- Where the upper and lower skins of a drone's wing meet at the leading edge, their 1.1 mm edges give almost no glue area. This part backs the seam along the inner wing.
- Datum: the aircraft's centre plane, y outward; depth is counted aft from the leading edge.
- It lies between the root rib's outer face at y 87 and the next strip at y 430.2.
- Ribs at y 212 to 214 and 332 to 358 are cut back 14.4 mm from the leading edge to let it pass.
- The skins are formed ABS. The chord falls from 240 to 215 mm over this length, and the leading edge sweeps back 11 mm per metre.
- With one lift rotor at full thrust and its partner stopped, the wing twists and the seam carries up to 2.5 N/mm of shear.
- Outdoors, 5 to 40 °C, strong sun.
- 120 a year.

I need a wide bond on both sides of a butt seam, inside a curved nose. A flat strip would touch along a line only, so the part is a channel that follows the inside of the skins.

It is sintered in PA12, which gives the curve without a mould. The section is constant and taken at the outer end, where the wing is slimmest, so it enters everywhere. Toward the root the nose is slightly fuller and an elastic glue fills the difference.

The channel reaches 14 mm behind the leading edge and so passes the ribs. Each skin gets at least 12 mm of bond: 2.5 N/mm over that is about 0.2 MPa. The wall is 1.3 mm and thins to 1 mm just below the seam, where the same shear makes 2.5 MPa. The length is 342.8 mm, which leaves 0.2 mm at the next strip and at the root rib, where the sweep narrows it to 0.05 mm at the channel's aft edge. Sintering varies by about 0.3%, 1 mm here, so each strip is tried in place and a long one sanded to length before it is glued.

CAD program (FreeCAD, mm):

```python
"""Inner nose strip. Its middle, 258.6 mm from the aircraft's centre plane, is at y = 0; x runs aft with the leading edge at 380.7, and the seam is at z = 0."""

import FreeCAD as App
import Part
from FreeCAD import Vector

RIB = 2
BUTT = 0.2
WING = dict(le=376, le_sweep=0.011, te=622, te_sweep=-0.061, up=0.088, down=0.04)
ROOT_Y = 85
SKIN = 1.1
WING_ROOM = SKIN + 0.19
NOSE_STRIP, NOSE_SPAN = (14, 1.3), (ROOT_Y + RIB + BUTT, 430)  # behind the skins' seam: depth, wall; ends


def brick(x0, x1, y0, y1, z0, z1):
    return Part.makeBox(x1 - x0, y1 - y0, z1 - z0, Vector(x0, y0, z0))


def nose_x(panel, y):
    return panel["le"] + panel["le_sweep"] * y


def tail_x(panel, y):
    return panel["te"] + panel["te_sweep"] * y


def bezier(*poles):
    curve = Part.BezierCurve()
    curve.setPoles(list(poles))
    return curve.toShape()


def nose_blank(panel, y, width, inset):
    """The aerofoil's room at y, from its round nose to the crest at 30%, drawn out straight and centred on y = 0."""
    le = nose_x(panel, y)
    chord = tail_x(panel, y) - le
    start = -width / 2
    nose = le + 1.2 * inset
    edges, crests = [], []
    for up, depth in ((1, panel["up"]), (-1, panel["down"])):
        high = depth * chord - inset
        crest = Vector(le + 0.3 * chord, start, up * high)
        even = inset * (0.08 - depth) * 35  # keep the wall even round a slim nose
        edges.append(bezier(Vector(nose, start, 0),
                            Vector(nose + even + 0.002 * chord, start, up * (0.5 * high - 0.4 * inset)),
                            Vector(le + 0.12 * chord + inset, start, up * high),
                            crest))
        crests.append(crest)
    back = Part.LineSegment(*crests).toShape()
    profile = Part.Face(Part.Wire([edges[0], back, edges[1]]))
    return profile.extrude(Vector(0, width, 0))


(y0, y1), (depth, wall) = NOSE_SPAN, NOSE_STRIP
strip = nose_blank(WING, y1, y1 - y0, WING_ROOM).common(brick(0, nose_x(WING, y1) + depth, -200, 200, -20, 20))
strip = strip.cut(nose_blank(WING, y1, y1 - y0 + 2, WING_ROOM + wall))

result = strip
Part.show(result)
```
